- Closes the gearbox of a robot's side brush from above and holds its motor.
- Datum: brush axis; z = 0 where the plate meets the gear case, z pointing down into the case. All places are (x, y) in mm.
- Motor: axis (-1, 2.7), face at z = -2, boss 6.5 mm across. M2 screws 17 apart on a line at 75 degrees. Mass 45 g.
- Two fixed steel pins, 2 × 16 mm, whose far ends sit in the case: (-15, 6.5), gear from z = 1.6; (-13.8, -8), gear from z = 5.1.
- Screws of 2.9 mm pass through plate and case into the chassis: (16, 13), (-33.5, -4), (-17, 25.5).
- Load on a pin at a jam: up to 18 N sideways.
- Greased gears inside, dust outside.
- 100,000 a year.

No shaft turns in this plate; only gear ends touch it lightly. Plain ABS is therefore enough, and it is the cheapest choice. But it stays under stress round the moulded-in pins, and some greases crack it there. The gears must therefore run in a PAO grease that its maker approves for ABS. It is injection moulded, 2 mm thick.

Gear spacing matters most, so the plate is moulded round both steel pins. The mould then sets their distance from each other and from the motor's hole, and nothing is pressed in later. Each pin is held 1.2 mm deep in the plate and further by a boss round it. The bosses end at z = 1.4 and 4.9, which leaves each gear 0.2 mm of play. With the far ends held in the case, the 18 N bends neither pin root much.

A 6.6 mm hole centres the motor's boss. The outline follows the gears and motor closely, with three ears for the screws. These clamp plate, case and chassis together, so the gearbox needs no screws of its own.

The part in CadQuery (millimetres):

```python
"""Side gear plate."""

import math
import cadquery as cq

WALL = 2
CUP_DRAFT = 1.2
LEAD_IN = 0.3
LARGE = dict(d=2.9, head=5.5, high=2.4, pilot=2.3, hole=3.2, boss=6)
PINION_1, WHEEL_1 = (0.5, 12, 0.3), (0.5, 46, -0.3)
PINION_2 = (0.6, 12, 0.3)
IDLER = (0.6, 41, -0.3)
GEAR_PIN, THRUST_R, END_PLAY = 2, 2.2, 0.2
PIN_FOOT = -1.2
SIDE_MOTOR = dict(d=32, long=19.5, boss=6.5, high=1.5, shaft=2, out=8.5, pitch=17, thread=2, tabs=3)  # size 500


def polar(r, angle, about=(0, 0)):
    return about[0] + r * math.cos(math.radians(angle)), about[1] + r * math.sin(math.radians(angle))


def apart(a, b):
    """Centre distance of two gears."""
    return a[0] * (a[1] + b[1]) / 2


SIDE_WAYS = (-150, 95, -15)
SIDE_FIRST_AT = polar(apart(IDLER, PINION_2), SIDE_WAYS[0])
SIDE_CLUSTER_AT = polar(apart(PINION_1, WHEEL_1), SIDE_WAYS[1], SIDE_FIRST_AT)
SIDE_MOTOR_AT = polar(apart(PINION_1, WHEEL_1), SIDE_WAYS[2], SIDE_CLUSTER_AT)
SIDE_LUGS = [(16, 13), (-33.5, -4), (-17, 25.5)]
SIDE_LEVELS = (1.6, 5.1, 8.9)  # where the three wheels begin, on their sides toward the plate


def hull(*rounds):
    """The outline of a band round circles ((x, y), r), given counter-clockwise."""
    ways = [
        math.degrees(math.atan2(q[1] - p[1], q[0] - p[0]) - math.acos((r - s) / math.dist(p, q)))
        for (p, r), (q, s) in zip(rounds, rounds[1:] + rounds[:1])
    ]
    plan = cq.Workplane("XY")
    for k, (p, r) in enumerate(rounds):
        start = polar(r, ways[k - 1], p)
        plan = plan.lineTo(*start) if k else plan.moveTo(*start)
        middle = ways[k - 1] + (ways[k] - ways[k - 1]) % 360 / 2
        plan = plan.threePointArc(polar(r, middle, p), polar(r, ways[k], p))
    return plan.close()


def ears(rounds, lugs, screw):
    """An ear for each screw, pointing away from the gearbox's middle."""
    ear = screw["boss"] / 2 + 1.5
    middle = [sum(v) / len(rounds) for v in zip(*[at for at, r in rounds])]
    outlines = []
    for at in lugs:
        inward = math.degrees(math.atan2(middle[1] - at[1], middle[0] - at[0]))
        outlines.append(hull((at, ear), (polar(9, inward, at), ear + 1.5)))
    return outlines


SIDE_PINS = [SIDE_CLUSTER_AT, SIDE_FIRST_AT]
SIDE_ROUNDS = [((0, 0), 15.3), (SIDE_MOTOR_AT, 14.6), (SIDE_CLUSTER_AT, 14.5), (SIDE_FIRST_AT, 14.5)]


def make_long_gear_pin():
    return cq.Workplane("XY").circle(GEAR_PIN / 2).extrude(16).edges("%CIRCLE").chamfer(GEAR_PIN / 10)


# The flat half of a gearbox, z = 0 inside
plate = hull(*SIDE_ROUNDS).extrude(-WALL, taper=CUP_DRAFT)
for ear in ears(SIDE_ROUNDS, SIDE_LUGS, LARGE):
    plate = plate.union(ear.extrude(-WALL, taper=CUP_DRAFT))

# A thrust boss for each pin
for at, level in zip(SIDE_PINS, SIDE_LEVELS):
    boss = cq.Workplane("XY").center(*at).circle(THRUST_R + 0.1).extrude(level - END_PLAY, taper=CUP_DRAFT)
    plate = plate.union(boss)

# The motor's centring hole, with a lead-in from outside
motor_r = (SIDE_MOTOR["boss"] + 0.1) / 2
motor_bore = (
    cq.Workplane("XZ", origin=(*SIDE_MOTOR_AT, 0))
    .polyline([(0, -WALL), (motor_r + LEAD_IN, -WALL), (motor_r, -WALL + LEAD_IN), (motor_r, 0), (0, 0)])
    .close()
    .revolve(360, (0, 0, 0), (0, 1, 0))
)
plate = plate.cut(motor_bore)

# Screw holes for the motor and the lugs
motor_screws = [polar(SIDE_MOTOR["pitch"] / 2, SIDE_WAYS[2] + a, SIDE_MOTOR_AT) for a in (90, -90)]
plate = plate.cut(
    cq.Workplane("XY").pushPoints(motor_screws).circle(SIDE_MOTOR["thread"] / 2 + 0.15).extrude(-WALL)
)
plate = plate.cut(cq.Workplane("XY").pushPoints(SIDE_LUGS).circle(LARGE["hole"] / 2).extrude(-WALL))

# The steel pins round which the plate is moulded
for at in SIDE_PINS:
    plate = plate.cut(make_long_gear_pin().translate((*at, PIN_FOOT)))

result = plate
```
